- Right half of a bracket that clamps a small servo and carries a distance sensor; the whole head turns.
- Datum: x forward from the turning axis, y up from the top of the servo's ears, z right from the middle plane, in mm.
- Servo case: x −16.7 to 6.1, z to 6.1, open above and below. Ears: x −21.45 to 10.85, y −2.5 to 0.
- Left half: 2.2 tapping screws come through it at (9.2, −5.2) and (−19.8, −5.2), reaching z 4.9.
- Sensor board: back face at x 14.5, y −8 to 12, z to 22.5. A 2.5 wide cable tie holds it to this half.
- Optional tilt stage: a single-arm horn, 5.2 wide and reaching 14.5 from its axis, lies on the outer side with its axis at (20.5, 18.5), its arm pointing back.
- A fixed ring below reaches y −9.3.
- Load: 0.127 N m of servo torque.
- 4,000 a year.

Two halves must close on the servo and not on each other, so this one stops 0.25 mm short of the middle plane. Its seats follow the case and ears with 0.2 mm of play at each end and 0.15 mm above and below the ears. The screws cut their own threads in 1.6 mm pilot holes.

The sensor board is much wider than the servo. A 2 mm shelf therefore leads out to an upright arm at z 14, and three 1.2 mm gussets stiffen it from below. The arm is 2.5 mm thick. Its front edge and a small block lower down seat the board's back at two heights, so that the tie cannot rock it. The tie passes through a window in the arm.

A raised rim outside the arm forms a 2.5 mm deep pocket for the tilt horn, with a 4.6 mm hole at its axis. The piece is moulded in ABS and drafted to leave the tool sideways. Its lower edge stays just over 1 mm above the ring.

The model, in FreeCAD:

```python
"""Right cheek. Carries the pocket for the optional tilt stage's single-arm horn."""

import math
import FreeCAD as App
import Part
from FreeCAD import Vector

DRAFT, CORE_DRAFT = 1, 0.6  # of the mouldings, and of their cores and pins
ROOT_R = 0.5  # in the mouldings' inside corners
SERVO_L, SERVO_W, SERVO_EARS, EAR_T, SERVO_AXIS = 22.8, 12.2, 32.3, 2.5, 6.1
SERVO_MID = SERVO_AXIS - SERVO_L / 2
CHEEK_FRONT, CHEEK_REAR, CHEEK_LOW, SHELF_TOP, CHEEK_WALL, CHEEK_GAP = 12.3, -23, -8, 2.5, 2, 0.25
ARM_IN, ARM_T, ARM_TOP, ARM_KNEE, SENSOR_SEAT, SENSOR_RISE = 14, 2.5, 23, 6.5, 14.5, 2
PIVOT, PIVOT_R = (20.5, 18.5), 4.5
WINDOW = [(8, 4.5), (8, 14), (1.5, 14), (-9, 4.5)]
GUSSETS, GUSSET_T = (-14, -5, 4), 1.2
CLAMP_SCREWS = [(9.2, -5.2), (-19.8, -5.2)]
CLAMP_PILOT = 1.6
CHEEK_SIDE = SERVO_W / 2 + CHEEK_WALL


def slope(degrees):
    return math.tan(math.radians(degrees))


def rectangle(x, y, z, length, width):
    """A rectangular wire centred on x, y at height z."""
    a, b = length / 2, width / 2
    corners = [(x - a, y - b), (x + a, y - b), (x + a, y + b), (x - a, y + b), (x - a, y - b)]
    return Part.makePolygon([Vector(px, py, z) for px, py in corners])


def slot(z, r):
    """The outline of the horn's slot at height z, with end radius r."""
    x1, x2, y = PIVOT[0] - 12, PIVOT[0], PIVOT[1]
    return Part.Wire([
        Part.LineSegment(Vector(x1, y - r, z), Vector(x2, y - r, z)).toShape(),
        Part.Arc(Vector(x2, y - r, z), Vector(x2 + r, y, z), Vector(x2, y + r, z)).toShape(),
        Part.LineSegment(Vector(x2, y + r, z), Vector(x1, y + r, z)).toShape(),
        Part.Arc(Vector(x1, y + r, z), Vector(x1 - r, y, z), Vector(x1, y - r, z)).toShape(),
    ])


def edges_at(shape, point):
    """The edges whose middle is at the point."""
    return [e for e in shape.Edges if e.CenterOfMass.distanceToPoint(point) < 0.01]


def cheek_relief():
    """The room under a cheek's shelf, less its gussets."""
    shelf, depth = SHELF_TOP - CHEEK_WALL, ARM_IN + ARM_T - CHEEK_SIDE
    section = [(shelf, CHEEK_SIDE), (shelf + depth * slope(DRAFT), CHEEK_SIDE + depth), (2 * CHEEK_LOW, CHEEK_SIDE + depth), (2 * CHEEK_LOW, CHEEK_SIDE)]
    points = [Vector(2 * CHEEK_REAR, y, z) for y, z in section]
    relief = Part.Face(Part.makePolygon(points + points[:1])).extrude(Vector(-4 * CHEEK_REAR, 0, 0))
    relief = relief.makeFillet(ROOT_R, edges_at(relief, Vector(0, shelf, CHEEK_SIDE)))
    for x in GUSSETS:
        gusset = Part.makeLoft([
            rectangle(x, shelf + 1, CHEEK_SIDE, GUSSET_T, 14),
            rectangle(x, shelf + 1, ARM_IN + 1, GUSSET_T - 0.25, 2),
        ], True)
        relief = relief.cut(gusset)
    return relief


def cheek_blank():
    """What both cheeks share: the half clamp round the servo, the shelf and the arm."""
    middle, length, height = ((CHEEK_FRONT + CHEEK_REAR) / 2, (SHELF_TOP + CHEEK_LOW) / 2), CHEEK_FRONT - CHEEK_REAR, SHELF_TOP - CHEEK_LOW
    grow = (ARM_IN - CHEEK_GAP) * slope(DRAFT)
    cheek = Part.makeLoft([
        rectangle(*middle, z, length + more, height + more)
        for z, more in ((CHEEK_GAP, 0), (ARM_IN, 2 * grow))
    ], True)

    rear, low = CHEEK_REAR - grow, SHELF_TOP - CHEEK_WALL
    outline = [(PIVOT[0], ARM_TOP), (ARM_KNEE, ARM_TOP), (rear, SHELF_TOP + grow), (rear, low), (CHEEK_FRONT + grow, low), (CHEEK_FRONT + grow, SENSOR_RISE + 4),
               (SENSOR_SEAT, SENSOR_RISE + 5.5), (SENSOR_SEAT, PIVOT[1] - PIVOT_R), (PIVOT[0], PIVOT[1] - PIVOT_R)]
    points = [Vector(x, y, ARM_IN) for x, y in outline]
    edges = [Part.LineSegment(a, b).toShape() for a, b in zip(points, points[1:])]
    edges.append(Part.Arc(points[-1], Vector(PIVOT[0] + PIVOT_R, PIVOT[1], ARM_IN), points[0]).toShape())
    arm = Part.Face(Part.Wire(edges)).extrude(Vector(0, 0, ARM_T))
    arm = arm.makeFillet(5, edges_at(arm, Vector(ARM_KNEE, ARM_TOP, ARM_IN + ARM_T / 2)))
    arm = arm.makeFillet(2, edges_at(arm, Vector(SENSOR_SEAT, PIVOT[1] - PIVOT_R, ARM_IN + ARM_T / 2)))
    cheek = cheek.fuse(arm)

    # root of the arm on the shelf
    x, y, z = CHEEK_REAR + 2, SHELF_TOP + grow + ROOT_R, ARM_IN - ROOT_R
    bend = ROOT_R * math.sqrt(0.5)
    start, end = Vector(x, y - ROOT_R, z), Vector(x, y, z + ROOT_R)
    root = Part.Wire([
        Part.Arc(start, Vector(x, y - bend, z + bend), end).toShape(),
        Part.LineSegment(end, Vector(x, y, z + 2 * ROOT_R)).toShape(),
        Part.LineSegment(Vector(x, y, z + 2 * ROOT_R), Vector(x, y - 2 * ROOT_R, z + 2 * ROOT_R)).toShape(),
        Part.LineSegment(Vector(x, y - 2 * ROOT_R, z + 2 * ROOT_R), Vector(x, y - 2 * ROOT_R, z)).toShape(),
        Part.LineSegment(Vector(x, y - 2 * ROOT_R, z), start).toShape(),
    ])
    cheek = cheek.fuse(Part.Face(root).extrude(Vector(length - 3, 0, 0)))

    points = [Vector(x, y, ARM_IN) for x, y in WINDOW]
    window = Part.Face(Part.makePolygon(points + points[:1])).extrude(Vector(0, 0, ARM_T))
    window = window.makeFillet(1, [e for e in window.Edges if e.BoundBox.ZLength > ARM_T / 2])
    cheek = cheek.cut(window)

    # lower seat of the sensor board
    seat = Part.makeBox(3, 4, CHEEK_WALL, Vector(SENSOR_SEAT - 3, SENSOR_RISE - 5.7 - 2, CHEEK_SIDE - CHEEK_WALL))
    cheek = cheek.fuse(seat).removeSplitter()
    cheek = cheek.cut(cheek_relief())

    spread = SERVO_W * slope(CORE_DRAFT)
    for y, wide, high in ((middle[1], SERVO_L + 0.4, 2 * height), (-EAR_T / 2, SERVO_EARS + 0.4, EAR_T + 0.3)):  # seats of the 9 g servo's case and ears
        pocket = Part.makeLoft([
            rectangle(SERVO_MID, y, 0, wide + spread, high + spread),
            rectangle(SERVO_MID, y, SERVO_W / 2, wide, high),
        ], True)
        cheek = cheek.cut(pocket)
    return cheek.removeSplitter()


def clamp_holes(diameter):
    return [Part.makeCone(diameter / 2 + CHEEK_SIDE * slope(CORE_DRAFT), diameter / 2, CHEEK_SIDE, Vector(x, y, 0))
            for x, y in CLAMP_SCREWS]


cheek = cheek_blank()
face, top = ARM_IN + ARM_T, ARM_IN + ARM_T + 2.5
inset = 2.5 * slope(2 * DRAFT)
boss_r, horn_r = PIVOT_R - 0.3, PIVOT_R - 1.7
boss = Part.makeLoft([slot(face, boss_r), slot(top, boss_r - inset)], True, True)
cheek = cheek.fuse(boss)
horn = Part.makeLoft([slot(face, horn_r - inset), slot(top, horn_r)], True, True)
cheek = cheek.cut(horn)
cheek = cheek.cut(Part.makeCylinder(2.3, top + 1, Vector(*PIVOT, 0)))
for hole in clamp_holes(CLAMP_PILOT):
    cheek = cheek.cut(hole)

result = cheek.removeSplitter()
Part.show(result)
```
